Please design the mount for the emergency stop and the warning beacon on a cleaning robot's lid. The lid is soft polyethylene, 4 mm thick, and can't hold either by itself.

Take the stop's centre as datum. The stop is a 22 mm panel type to IEC 60947-5-1, with a 40 mm shroud above and a nut below, 27 mm across flats. The beacon stands 100 mm behind it on a 76 mm foot, with three M4 threads on a 17 mm radius, one pointing rearward, and a lead in the middle. The lid has a 36 mm opening under the stop and a 50 mm one under the beacon.

The flat on the lid runs from 51 mm ahead to 146 mm behind the datum. It is 112 mm wide in front and 136 mm at the rear. People will hit the stop with the palm, say 250 N. Expect splashes. 1,000 a year.

The lid's openings are larger than the stop's nut, so something stiff must bridge them. I use one flat piece of 2 mm S235, laser cut and powder coated against splashes. At this number a flat blank needs no tool.

The stop gets the standard 22.3 mm hole. Its 40 mm shroud reaches past the lid's 36 mm opening, so a palm strike goes through the plate straight into the lid and hardly bends the steel. The beacon gets a 14 mm hole for its lead and three 4.5 mm holes. Its screws go in from below, and their heads sit in the lid's 50 mm opening.

The plate is 84 mm wide at the beacon, 4 mm beyond the foot on each side, and narrows toward the front. Four 4.6 mm holes near its corners take M4 screws into rivet nuts in the lid.

Under a bare plate, splashes would creep through both openings to the stop's contacts. So I lay it on a closed 3 mm bead of butyl sealant round each opening, as butyl sticks to polyethylene; the plate reaches at least 11 mm past them, which is room enough. Water could still run under the beacon's foot and down through the holes for its lead and screws. A third bead therefore goes between foot and plate, outside the three screws, where the foot leaves a ring almost 19 mm wide. The stop is to be ordered with a gasket under its shroud, which seals the 22.3 mm hole.

CAD program (build123d, mm):

```python
"""Beacon plate. The stop's centre is at x = 0, y = -500; -y is ahead, and the plate lies on the lid at z = 1082."""

import math
from build123d import *

SIDES = (1, -1)  # left, right
X, Y, Z = Vector(1, 0, 0), Vector(0, 1, 0), Vector(0, 0, 1)
CUT = Mode.SUBTRACT


def rod(d, start, way, length):
    return Solid.make_cylinder(d / 2, length, Plane(start, z_dir=way))


def at(point, way=Z, across=None):
    """A place whose z axis points that way."""
    return Location(Plane(point, x_dir=across, z_dir=way))


def polar(r, angle, centre=(0, 0)):
    return centre[0] + r * math.cos(math.radians(angle)), centre[1] + r * math.sin(math.radians(angle))


def ring_of(r, count, first=0, centre=(0, 0)):
    return [polar(r, first + 360 * k / count, centre) for k in range(count)]


def both_sides(half):
    """A half outline, and its mirror image about u = 0."""
    return [*half, *((-p[0], *p[1:]) for p in reversed(half) if p[0])]


def path(points, closed=True, radius=0):
    """Lines through (u, v) or (u, v, corner radius)."""
    spots, edges, corners = [Vector(p[0], p[1]) for p in points], [], []
    for k, p in enumerate(spots):
        r = points[k][2] if len(points[k]) > 2 else radius
        if r <= 0 or not closed and k in (0, len(spots) - 1):
            corners.append((p, p))
            continue
        a, b = (spots[k - 1] - p).normalized(), (spots[(k + 1) % len(spots)] - p).normalized()
        half = math.radians(a.get_angle(b)) / 2
        corners.append((p + a * (r / math.tan(half)), p + (a + b).normalized() * (r / math.sin(half) - r), p + b * (r / math.tan(half))))
    for k, corner in enumerate(corners):
        if len(corner) == 3:
            edges.append(Edge.make_three_point_arc(*corner))
        ahead = corners[(k + 1) % len(corners)][0]
        if (closed or k < len(corners) - 1) and (ahead - corner[-1]).length > 1e-5:
            edges.append(Edge.make_line(corner[-1], ahead))
    return Wire(edges)


def outline(points, radius=0):
    turning = sum(a[0] * b[1] - a[1] * b[0] for a, b in zip(points, [*points[1:], points[0]]))
    return Face(path(points if turning > 0 else points[::-1], radius=radius))


PLAN = Plane.XY
FRONT = Plane.XZ


def prism(face, plane, start, end):
    """The face, drawn on the plane, from start to end along the third axis."""
    way = Y if plane is FRONT else plane.z_dir
    return Solid.extrude(face.moved(Pos(way * start) * Location(plane)), way * (end - start))


def way_of(place):
    return Plane(place).z_dir


def flipped(place, side):
    """The same place on that side of the machine."""
    p = Plane(place)
    return at(*(Vector(side * v.X, v.Y, v.Z) for v in (p.origin, p.z_dir)), Vector(p.x_dir.X, side * p.x_dir.Y, side * p.x_dir.Z))


def twins(*places):
    return [flipped(p, s) for s in SIDES for p in places]


def drilled(holes):
    """Cutters for rows of (places, diameter, depth)."""
    return [rod(d, p.position + way_of(p) * 2, -way_of(p), depth + 2) for places, d, depth in holes for p in places]


PAD_Z = 1082
BEACON_PLATE_T = 2
STOP_AT, BEACON_AT = (at((0, y, PAD_Z + BEACON_PLATE_T), Z, X) for y in (-500, -400))
BEACON_PLATE_SCREWS = twins(at((14, -533, PAD_Z + BEACON_PLATE_T)), at((33, -367, PAD_Z + BEACON_PLATE_T)))
BEACON_BOLTS = ring_of(17, 3, 90)
BEACON_SCREWS = [BEACON_AT * at((*p, -BEACON_PLATE_T), -Z) for p in BEACON_BOLTS]


def flat(face, plane, start, t, holes=()):
    """A flat cut piece with its holes."""
    with BuildPart() as piece:
        add(prism(face, plane, start, start + t))
        if holes:
            add(drilled(holes), mode=CUT)
    return piece.part


holes = [(BEACON_PLATE_SCREWS, 4.6, 4), ([STOP_AT], 22.3, 4), ([BEACON_AT], 14, 4), (BEACON_SCREWS, 4.5, 4)]  # 22.3: the hole of IEC 60947-5-1

# Butyl beads seal it to the lid round both openings, and the beacon's foot to it: none is drawn
result = flat(outline(both_sides([(22, -541), (42, -440), (42, -359)]), 4), PLAN, PAD_Z, BEACON_PLATE_T, holes)
```
